A 0.32 kg gearmotor has to be fixed to the rear of an aluminium block so that it can be removed from behind, with the gearbox still on this plate. Dimensions are from the motor's axis.

- Gearbox: 28 mm across, front face with a 14 mm pilot 5 mm long and four M2.5 threads, 6.5 mm deep, at 45° on a 22 mm circle.
- Block: flat face 32 mm high, with a 14 mm bore that centres the pilot and needs at least 1.5 mm of it. M2.5 threads at 13 mm up and down by 10.5 mm across.
- Stall torque 2.6 N m.
- Room: hoses and handle leave 32.4 mm by 28.4 mm here.

Make 200 a year.

The gearbox's screws go in from the front and the block's from behind, so a flat plate between the two faces does the job. It is milled from 6061-T6, 32 x 28 mm and 3 mm thick. That thickness lets 2 mm of the pilot through into the block's bore.

Since the block does the centring, the plate's own hole is opened to 14.1 mm and does not compete with it.

The four gearbox holes are countersunk on the front, because that face lies flat on the block. An M2.5 x 8 screw then reaches 5 mm into the gearbox. The four outer holes are plain, 2.9 mm. They lie 16.7 mm from the axis, so a 4.5 mm screw head clears the gearbox by almost 0.5 mm.

At stall each gearbox screw takes 2.6 / (4 x 0.011) = 59 N, which is little for M2.5.

The model, in build123d:

```python
"""Motor plate, about the motor's axis: X is up, and Z runs forward from the gearbox's face."""

from math import cos, radians, sin
from build123d import *

CLEAR = {2: 2.4, 2.5: 2.9, 3: 3.4, 4: 4.5}
SUNK_HEAD = 2.24  # ISO 10642: head over thread diameter
NECK_BOSS_HALF = 16
MOTOR_PLATE_T, MOTOR_PLATE_HALF = 3, 14
MOTOR_SCREWS, GEARBOX_PCD = [(y, z) for y in (13, -13) for z in (10.5, -10.5)], 22
GEARBOX_PILOT = (14, 5)


def polar(r, angle, centre=(0, 0)):
    return (centre[0] + r * cos(radians(angle)), centre[1] + r * sin(radians(angle)))


GEARBOX_SCREWS = [polar(GEARBOX_PCD / 2, a) for a in (45, 135, 225, 315)]


def cylinders(points, d, start, end, plane=Plane.XY, mode=Mode.SUBTRACT):
    """Holes, or with Mode.ADD bosses, from start to end along the plane's normal."""
    with Locations(*[plane.location * Location((*p, (start + end) / 2)) for p in points]):
        Cylinder(d / 2, abs(end - start), mode=mode)


def countersinks(points, size, face, way, plane=Plane.XY, sink=0):
    """90 degree seats for ISO 10642 heads, open toward way (1 or -1); the heads lie sink under the face."""
    r = SUNK_HEAD * size / 2 + sink
    with Locations(*[plane.location * Location((*p, face - way * r / 2)) for p in points]):
        Cone(*((0, r) if way > 0 else (r, 0)), r, mode=Mode.SUBTRACT)


def layer(sketch, start, end, mode=Mode.ADD, plane=Plane.XY):
    extrude(plane.offset(start).location * sketch, amount=end - start, dir=plane.z_dir, mode=mode)


def nearest(sketch, points):
    return [sketch.vertices().sort_by_distance((*p, 0))[0] for p in points]


def outline(points, radii=()):
    """A polygon whose corners have these radii, in turn."""
    with BuildSketch() as sketch:
        with BuildLine():
            Polyline(*points, close=True)
        make_face()
        for point, r in zip(points, radii):
            if r:
                fillet(nearest(sketch, [point]), r)
    return sketch.sketch


def panel(x0, x1, y0, y1, r=0):
    return outline([(x0, y0), (x1, y0), (x1, y1), (x0, y1)], [r] * 4)


with BuildPart() as part:
    layer(panel(-NECK_BOSS_HALF, NECK_BOSS_HALF, -MOTOR_PLATE_HALF, MOTOR_PLATE_HALF, 3), 0, MOTOR_PLATE_T)
    cylinders([(0, 0)], GEARBOX_PILOT[0] + 0.1, 0, MOTOR_PLATE_T)
    cylinders(MOTOR_SCREWS + GEARBOX_SCREWS, CLEAR[2.5], 0, MOTOR_PLATE_T)
    countersinks(GEARBOX_SCREWS, 2.5, MOTOR_PLATE_T, 1)

result = part.part
```
